This block carries a robot hand's thumb and swings it through 90°. Datum: swing axis, gap floor z = 0, thumb toward −x.

- Gap in the palm: 26.2 mm high, its wall 11 mm behind the axis.
- On the axis: a fixed tube, 5 mm outside, up to z 10.6, and a loose washer, 10 × 1 mm, on the floor.
- Servo horn from above: lower face at z 22.4, hub 7.2 mm, one arm 15 × 4.4 mm toward the thumb. Its M2 screw is driven from below. It gives 0.18 N m.
- Thumb: hinge at x −33, z 10.6, pointing 11° down. It is 16 mm wide, folds up 80°, and turns on a ridge of 1.5 mm radius, 11 mm long.
- A 0.8 mm tendon rises through the tube and leaves 8.5 mm above the hinge, pulling up to 87 N.
- Two elastic strands, 8 mm apart and 2.6 mm below the hinge, pull 14 N together and end here in 5.6 mm knots.

Twenty a year, indoors.

The tendon pulls far harder than the small servo could bear, so its load goes straight down the swing axis. The block sits on the washer in a 10.4 mm recess, and 87 N on about 49 mm² is 1.8 MPa. The horn only turns it, through a recess that fits the arm with 0.15 mm a side.

A 5.1 mm bore runs 9.6 mm up the tube and keeps the block upright. It is drilled after printing, because a printed hole isn't true enough for that fit. Above it a 4.4 mm hole lets a driver reach the horn's screw. The tendon turns toward the thumb in a 2.4 mm channel with a 7 mm bend.

At the hinge there is a seat of 1.6 mm radius, a notch 16.6 mm wide for the folded thumb, and a pocket open to the underside, where the knots can be retied. The block is PLA, printed nearly solid and top down, with support only in the horn's recess.

CAD program (build123d, mm):

```python
"""Thumb base. The swing axis is at x = y = 0, as in the brief, but the gap's floor lies at z = 227.4."""

import math
from build123d import *

Z_UP = (0, 0, 1)
FIT = 0.2  # play a side between printed pieces
LEAD_IN = 0.5
MICRO_UP = 6.8
MICRO_BOSS_H = 4
MICRO_SPLINE_H = 3
MICRO_SPLINE_TOP = MICRO_UP + MICRO_BOSS_H + MICRO_SPLINE_H
MICRO_HORN_TOP = MICRO_SPLINE_TOP + 1.2
MICRO_HORN_HUB = 7.2
MICRO_HORN_W = 4.4
MICRO_REACH = 15
WRIST_Z = 220
BACK = 5.5
ROCKER_R, ROCKER_W, ROCKER_PLAY, SIDE_PLAY = 1.5, 11, 0.1, 0.2  # a ridge along each crease turns in a seat and bears the tendon's pull
CORD_X, CORD_Y, CORD_HOLE = 4, 2.9, 3.4  # the cord runs free in these holes, from its knots to the tip
CORD_D = 2.2
CORD_ARM = ROCKER_R + CORD_D / 2  # the strands lie on the rockers
STOPPER_D = 5.6
STOPPER_X = 3.3
TAIL_Y = 9
STOPPER_PLAY, STOPPER_POCKET_L = 0.4, 7.5
TENDON_INSET = 2.5
THUMB_BEND = (80, 80)
THUMB = (16, 11, (28, 28), THUMB_BEND, (8.5, 8.5))
GAP_Z0 = 227.4
MICRO_EAR_Z = 264.8
BASE_R, BASE_Z0, BASE_Z1, BASE_HEEL, BASE_W = 8.3, GAP_Z0 + 0.4, 252, 17, 20.4
THUMB_REACH, THUMB_Z, THUMB_DROOP, BASE_END_LEAN, BASE_FACET = 33, 238, 11, 11, 1.9
TUBE_L = 21
TUBE_Z = WRIST_Z - 3
TUBE_RUN = 5.1
THRUST_WASHER = (5.3, 10, 1)  # PTFE, M5
THUMB_CHANNEL = (-0.8, 244.3, 2.4, 7)  # x and z of the tendon's corner, the channel's width and radius
THUMB_CORD_DEPTH, MICRO_DRIVER_HOLE = 6.5, 4.4


def sin(angle):
    return math.sin(math.radians(angle))


def cos(angle):
    return math.cos(math.radians(angle))


def tan(angle):
    return math.tan(math.radians(angle))


def point(place, x=0, y=0, z=0):
    return (place * Pos(x, y, z)).position


THUMB_SEAT = Plane((-THUMB_REACH, 0, THUMB_Z), x_dir=(0, 1, 0), z_dir=(-cos(THUMB_DROOP), 0, -sin(THUMB_DROOP))).location


def tendon_arm(sizes):
    return sizes[1] - TENDON_INSET


def thumb_channel():
    x, z, _, _ = THUMB_CHANNEL
    arm = tendon_arm(THUMB)
    return [Vector(x, 0, TUBE_Z + TUBE_L - 1), Vector(x, 0, z), point(THUMB_SEAT, 0, -arm, -arm - 4), point(THUMB_SEAT, 0, -arm, -1)]


def block(x0, x1, y0, y1, z0, z1):
    return Solid.make_box(x1 - x0, y1 - y0, z1 - z0, Plane((x0, y0, z0)))


def rod(d, start, end):
    start, end = Vector(start), Vector(end)
    return Solid.make_cylinder(d / 2, (end - start).length, Plane(start, z_dir=end - start))


def prism(corners, x0, x1):
    """A polygon in y and z, drawn out along x."""
    return Solid.extrude(Face(Wire.make_polygon([(x0, y, z) for y, z in corners])), (x1 - x0, 0, 0))


def bent(corners, radius):
    """Straights and arcs through the corners."""
    edges, last = [], corners[0]
    for a, b, c in zip(corners, corners[1:], corners[2:]):
        u, v = (b - a).normalized(), (c - b).normalized()
        half = u.get_angle(v) / 2
        back = min(radius * tan(half), 0.95 * (b - last).length, (0.95 if c == corners[-1] else 0.5) * (c - b).length)
        edges += [Edge.make_line(last, b - u * back), Edge.make_tangent_arc(b - u * back, u, b + v * back)]
        last = b + v * back
    return [*edges, Edge.make_line(last, corners[-1])]


def pipe(d, corners, radius, past=0, roof=None):
    """A bent channel, round unless `roof` gives the way that a pointed roof faces."""
    corners = [corners[0] + (corners[0] - corners[1]).normalized() * past, *corners[1:]]
    heading = (corners[1] - corners[0]).normalized()
    mouth = Wire.make_circle(d / 2, Plane(corners[0], z_dir=heading))
    if roof:
        plane, r = Plane(corners[0], x_dir=Vector(roof) - heading * heading.dot(Vector(roof)), z_dir=heading), d / 2
        left, foot, right, ridge = (plane.from_local_coords(spot) for spot in ((r * cos(45), r * sin(45)), (-r, 0), (r * cos(45), -r * sin(45)), (r / cos(45), 0)))
        mouth = Wire([Edge.make_three_point_arc(left, foot, right), Edge.make_line(right, ridge), Edge.make_line(ridge, left)])
    return Solid.sweep(Face(mouth), Wire(bent(corners, radius)))


def pilot(at, along, d, depth):
    """A hole with a lead-in at its mouth."""
    plane = Plane(at, z_dir=along)
    return [Solid.make_cylinder(d / 2, depth, plane), Solid.make_cone(d / 2 + LEAD_IN, d / 2 - 0.1, LEAD_IN + 0.1, plane)]


def across(d, x0, x1):
    return rod(d, (x0, 0, 0), (x1, 0, 0))


def rocker_seat():
    return across(2 * (ROCKER_R + ROCKER_PLAY), -ROCKER_W / 2 - SIDE_PLAY, ROCKER_W / 2 + SIDE_PLAY)


def cord_holes(z0, z1):
    return [rod(CORD_HOLE, (x, CORD_Y, z0), (x, CORD_Y, z1)) for x in (-CORD_X, CORD_X)]


def digit_seat(depth, twist=0):
    """What is cut from the palm or the thumb base under a digit: the rocker's seat, the cord's holes and the pocket for its knots, which opens square to the back."""
    webs = [block(x - ROCKER_R, x + ROCKER_R, 0, CORD_Y, -ROCKER_R, 1) for x in (-CORD_X, CORD_X)]  # too thin to print between seat and holes
    room = STOPPER_D / 2 + STOPPER_PLAY
    pocket = block(-STOPPER_X - room, STOPPER_X + room, -room - STOPPER_X * sin(twist), TAIL_Y, -depth - STOPPER_POCKET_L, -depth)
    return [rocker_seat(), *webs, *cord_holes(-depth - 1, 1), Pos(0, CORD_ARM) * Rot(0, 0, -twist) * pocket]


half, end = BASE_W / 2, -THUMB_REACH - 6
chin = point(THUMB_SEAT, 0, BACK, 0)
with BuildPart() as base:
    with BuildSketch(Plane.XY.offset(BASE_Z0)):
        with BuildLine():
            ThreePointArc((0, -BASE_R), (BASE_R, 0), (0, BASE_R))
            Polyline((0, BASE_R), (-BASE_HEEL, half), (end, half), (end, -half), (-BASE_HEEL, -half), (0, -BASE_R))
        make_face()
    extrude(amount=BASE_Z1 - BASE_Z0)
    # side outline: the underside rises to the hinge, and the end leans back
    rise = BASE_Z1 - THUMB_Z + 1
    with BuildSketch(Plane.XZ):
        Polygon((-BASE_HEEL, BASE_Z0), (chin.X, chin.Z), (-THUMB_REACH, THUMB_Z), (-THUMB_REACH + rise * tan(BASE_END_LEAN), THUMB_Z + rise),
                (end - 1, THUMB_Z + rise), (end - 1, BASE_Z0 - 1), (-BASE_HEEL, BASE_Z0 - 1), align=None)
    extrude(amount=BASE_W, both=True, mode=Mode.SUBTRACT)
    # facet along the upper front edge
    facet = [[(x, -half - 2, BASE_Z1 + 1), (x, y + 0.5, BASE_Z1 + 1), (x, -half - 2, BASE_Z1 - (y + half + 2) * BASE_FACET)] for x, y in ((0, -BASE_R - 0.2), (end, -half + 5.5))]
    add(Solid.make_loft([Wire.make_polygon(corners) for corners in facet], ruled=True), mode=Mode.SUBTRACT)
    # notch that the first segment folds into, and its hinge
    width = THUMB[0] / 2 + 0.3
    add(THUMB_SEAT * prism([(0, 0), (-25, -25 * tan(THUMB_BEND[0] / 2)), (-25, 10), (0, 10)], -width, width), mode=Mode.SUBTRACT)
    add([THUMB_SEAT * cut for cut in digit_seat(THUMB_CORD_DEPTH)], mode=Mode.SUBTRACT)
    # recess that keys it to the horn
    horn_face = MICRO_EAR_Z - MICRO_HORN_TOP
    with BuildSketch(Plane.XY.offset(horn_face)):
        Circle(MICRO_HORN_HUB / 2 + 0.15)
        with Locations((-(MICRO_REACH - MICRO_HORN_W / 2) / 2, 0)):
            SlotOverall(MICRO_REACH + MICRO_HORN_W / 2 + 0.3, MICRO_HORN_W + 0.3)
    extrude(amount=5, mode=Mode.SUBTRACT)
    # seat of the washer that bears the tendon's pull; bore for the pivot tube; way for the horn's screw; the tendon's channel
    washer_top = GAP_Z0 + THRUST_WASHER[2]
    add(rod(THRUST_WASHER[1] + 2 * FIT, (0, 0, BASE_Z0), (0, 0, washer_top)), mode=Mode.SUBTRACT)
    add(pilot((0, 0, washer_top), Z_UP, TUBE_RUN, TUBE_Z + TUBE_L + 0.3 - washer_top), mode=Mode.SUBTRACT)
    add(rod(MICRO_DRIVER_HOLE, (0, 0, BASE_Z0), (0, 0, horn_face)), mode=Mode.SUBTRACT)
    add(pipe(THUMB_CHANNEL[2], thumb_channel(), THUMB_CHANNEL[3]), mode=Mode.SUBTRACT)

result = base.part
```
